The skirt round a simulator's platform needs a panel for its cut front corner on the port side. Zero is the skirt's corner, level with the deck's top face; x is forward, y outboard, z up.

- The skirt's cut edge runs from zero to (-1,050, 750). The deck ends about 8 mm inside it, is 9.5 mm aluminium and may be tapped near its edge.
- The belly's corner is at (-70, -70, -729.5), and its edge runs on to (-196, 20, -729.5).
- The front face leans back 70 mm at the bottom. Its last hatch ends at y = -144 and needs an 8 mm gap.
- The side panel behind is upright at y = 750 down to z = -120, then slopes in to y = 20 at the belly.

The panel carries only itself, at up to 1.8 g, and the odd push by hand. It comes off for shipping. Ten a year.

Deck edge and belly corner fix one flat plane, so the panel is a single five-sided face with three folded edges, laser cut from 2.28 mm 5052-H32.

At the front it turns round the corner and runs to 8 mm from the hatch. This return is 136 mm wide at the top and 66 mm at the bottom, and it stiffens the upright edge. Along the top a 60 mm flange lies on the deck, with four 6.6 mm holes at 360 mm pitch, so the panel lifts off once these four screws and the one in its lower lip are out.

The edges toward the side panel are drawn back 2 mm, to leave a seam that hides small errors.

The folds alone would not keep the lower edge in line. The return ends 6 mm short of the top flange and is not tied to it, so with its lower edge free the panel would hang from a single fold in 2.28 mm sheet. Taken with a stiff face, and a flange that bends evenly along its 1,280 mm (I = 1,264 mm⁴) over the 35 mm from fold to screws, it would give way to a push of 100 N at the lower edge, 738 mm down, by about 100 x 738² x 35 / (70,000 x 1,264) = 22 mm, and the hatch is 8 mm away. In fact it would give way further, because the lower edge is only 155 mm long and lies at the front end, where only the nearest part of the flange takes the push. So the lower edge has a 60 mm lip, folded inward onto the belly sheet just below, with a 6.4 mm hole for an M5 clinch nut at mid-length, 35 mm in. A screw from below ties the lip to the belly sheet, which takes the push. The belly sheet's designer is asked for a 5.5 mm hole for that screw, at (-153.3, -53.5).

CAD program (build123d, mm):

```python
"""Port nose corner. Zero is the middle of the platform, at the deck's top face; the brief's zero lies at (3770, 1900, 0) here."""

import math
from build123d import *

SKIN = 2.28
DECK_T = 9.53
SHOE_T, PLATE_T = 31.75, 38.1
CLEAR = {3: 3.4, 4: 4.5, 5: 5.5, 6: 6.6, 8: 9, 10: 11, 12: 13.5, 16: 17.5, 20: 22, 24: 26}  # ISO 273, medium
LEG_L = 2800
FLOOR_R, FLOOR_HALF, UPPER_R, UPPER_HALF = 2600, 350, 2085, 95
LOWER_H = 250
UPPER_H = 220
FLOOR_Z = PLATE_T + SHOE_T + LOWER_H / 2
FLANGE_T = 100


def about_z(point, angle):
    return Vector(point).rotate(Axis.Z, angle)


LEG_PLAN = (about_z((UPPER_R, -UPPER_HALF, 0), 60) - Vector(FLOOR_R, FLOOR_HALF, 0)).length
UPPER_Z = FLOOR_Z + math.sqrt(LEG_L**2 - LEG_PLAN**2)
MAIN = (200, 500, 10)
JOIST = (120, 220, 6)
PAD_Z = UPPER_Z + UPPER_H / 2 + FLANGE_T
BELLY_Z = PAD_Z + PLATE_T
JOIST_Z = BELLY_Z + MAIN[1]
FRAME_TOP = JOIST_Z + JOIST[1]
DECK_Z = FRAME_TOP + DECK_T
HALF_W, BAND_H, BELLY_HALF, SKIRT_LIP = 2650, 120, 1920, 60
NOSE_X, NOSE_HALF, NOSE_LEAN, SHOULDER_X = 3770, 1900, 70, 2720
HATCH_W = 704
HATCH_COUNT = 5
HATCH_GAP = 8
LIP_SCREW_IN = 35
CLINCH_HOLE = 6.4  # for an M5 clinch nut


def along_corner(start, end, count, pitch, inset):
    """Spots inside a cut corner of the deck, evenly about its middle."""
    middle, run = (Vector(start) + Vector(end)) / 2, (Vector(end) - Vector(start)).normalized()
    return [tuple(middle + run * pitch * (k - (count - 1) / 2) + about_z(run, 90) * inset)[:2] for k in range(count)]


NOSE_CORNER_SCREWS = along_corner((NOSE_X, NOSE_HALF), (SHOULDER_X, HALF_W), 4, 360, LIP_SCREW_IN)
DOWN = (Align.CENTER, Align.CENTER, Align.MAX)


def over(z):
    return Plane.XY.offset(z)


def drill(plane, spots, diameter, depth):
    with Locations(*[plane.location * Pos(*spot) for spot in spots]):
        Cylinder(diameter / 2, depth, align=DOWN, mode=Mode.SUBTRACT)


def clipped(polygon, point, normal):
    """What lies of a flat polygon on the side that the normal points to."""
    polygon, out = [Vector(p) for p in polygon], []
    heights = [(p - Vector(point)).dot(Vector(normal)) for p in polygon]
    for p, q, a, b in zip(polygon, polygon[1:] + polygon[:1], heights, heights[1:] + heights[:1]):
        if a > -1e-6:
            out.append(p)
        if a * b < 0 and min(abs(a), abs(b)) > 1e-6:
            out.append(p + (q - p) * (a / (a - b)))
    return out


def normal_of(polygon):
    return sum(((b - polygon[0]).cross(c - polygon[0]) for b, c in zip(polygon[1:], polygon[2:])), Vector()).normalized()


def bend_radius(thickness):
    return math.ceil(1.3 * thickness)


def folded(facets, thickness, radius=None):
    """Sheet metal. Each facet is a convex polygon of the outside, anticlockwise as seen from there; a later one is folded from the first that it has an edge in common with."""
    facets, radius = [[Vector(p) for p in f] for f in facets], radius or bend_radius(thickness)
    normals, flats, folds = [normal_of(f) for f in facets], list(facets), []
    for k in range(1, len(facets)):
        for j in range(k):
            shared = [p for p in facets[k] if abs((p - facets[j][0]).dot(normals[j])) < 1e-3]
            if len(shared) == 2:
                break
        way = (shared[1] - shared[0]).normalized()
        inward = [n.cross(way) * math.copysign(1, n.cross(way).dot(sum(f, Vector()) / len(f) - shared[0])) for f, n in ((facets[i], normals[i]) for i in (j, k))]
        angle = normals[j].get_angle(normals[k])
        reach = radius + thickness if inward[1].dot(normals[j]) < 0 else -radius
        starts = [shared[0] + v * abs(reach) * math.tan(math.radians(angle / 2)) for v in inward]
        for i, start, v in zip((j, k), starts, inward):
            flats[i] = clipped(flats[i], start, v)
        folds.append((j, k, way, inward, starts, angle, reach))
    for flat, normal in zip(flats, normals):
        extrude(Face(Wire.make_polygon(flat)), thickness, dir=-normal)
    for j, k, way, inward, starts, angle, reach in folds:
        spans = [[(p - start).dot(way) for p in flats[i] if abs((p - start).dot(v)) < 1e-3] for i, start, v in zip((j, k), starts, inward)]
        a, b = starts[0] + way * max(map(min, spans)), starts[0] + way * min(map(max, spans))
        edge = Face(Wire.make_polygon([a, b, b - normals[j] * thickness, a - normals[j] * thickness]))
        revolve(edge, Axis(a - normals[j] * reach, normals[j].cross(normals[k])), angle)


DROP, LIP_TOP = BELLY_Z - DECK_Z, SKIN
NOSE_TOP, NOSE_LOW, SHOULDER_TOP = Vector(NOSE_X, NOSE_HALF, LIP_TOP), Vector(NOSE_X - NOSE_LEAN, NOSE_HALF - NOSE_LEAN, DROP), Vector(SHOULDER_X, HALF_W, LIP_TOP)
CORNER_NORMAL = (NOSE_LOW - NOSE_TOP).cross(SHOULDER_TOP - NOSE_TOP).normalized()
EASE = 2


def eased(polygon, *edges):
    """A facet with those edges drawn back, to leave a seam; edge k runs from corner k to the next."""
    polygon = out = [Vector(p) for p in polygon]
    for k in edges:
        inward = normal_of(polygon).cross(polygon[(k + 1) % len(polygon)] - polygon[k]).normalized()
        out = clipped(out, polygon[k] + inward * EASE, inward)
    return out


def on_corner(y, z):
    return Vector(NOSE_X - ((y - NOSE_HALF) * CORNER_NORMAL.Y + (z - LIP_TOP) * CORNER_NORMAL.Z) / CORNER_NORMAL.X, y, z)

stile_y, run = HATCH_W * HATCH_COUNT / 2 + HATCH_GAP / 2, (SHOULDER_TOP - NOSE_TOP).normalized()
inboard = Vector(0, 0, 1).cross(run) * SKIRT_LIP
belly_end = on_corner(BELLY_HALF, DROP)  # the lower edge runs from NOSE_LOW to here, and its lip lies on the belly sheet
with BuildPart() as panel:
    folded([eased([NOSE_TOP, NOSE_LOW, on_corner(BELLY_HALF, DROP), on_corner(HALF_W, -BAND_H), SHOULDER_TOP], 2, 3),
            [NOSE_TOP - (NOSE_TOP - NOSE_LOW) * 0.008, (NOSE_X - 0.008 * NOSE_LEAN, stile_y, LIP_TOP + 0.008 * (DROP - LIP_TOP)), (NOSE_LOW.X, stile_y, DROP), NOSE_LOW],
            [NOSE_TOP + run * 5, SHOULDER_TOP - run * 5, SHOULDER_TOP - run * 5 + inboard, NOSE_TOP + run * 5 + inboard],
            [belly_end - run * 5, NOSE_LOW + run * 5, NOSE_LOW + run * 5 + inboard, belly_end - run * 5 + inboard]], SKIN)
    drill(over(LIP_TOP), NOSE_CORNER_SCREWS, CLEAR[6], SKIN)
    drill(over(DROP + SKIN), along_corner(NOSE_LOW, belly_end, 1, 0, LIP_SCREW_IN), CLINCH_HOLE, SKIN)

result = panel.part
```
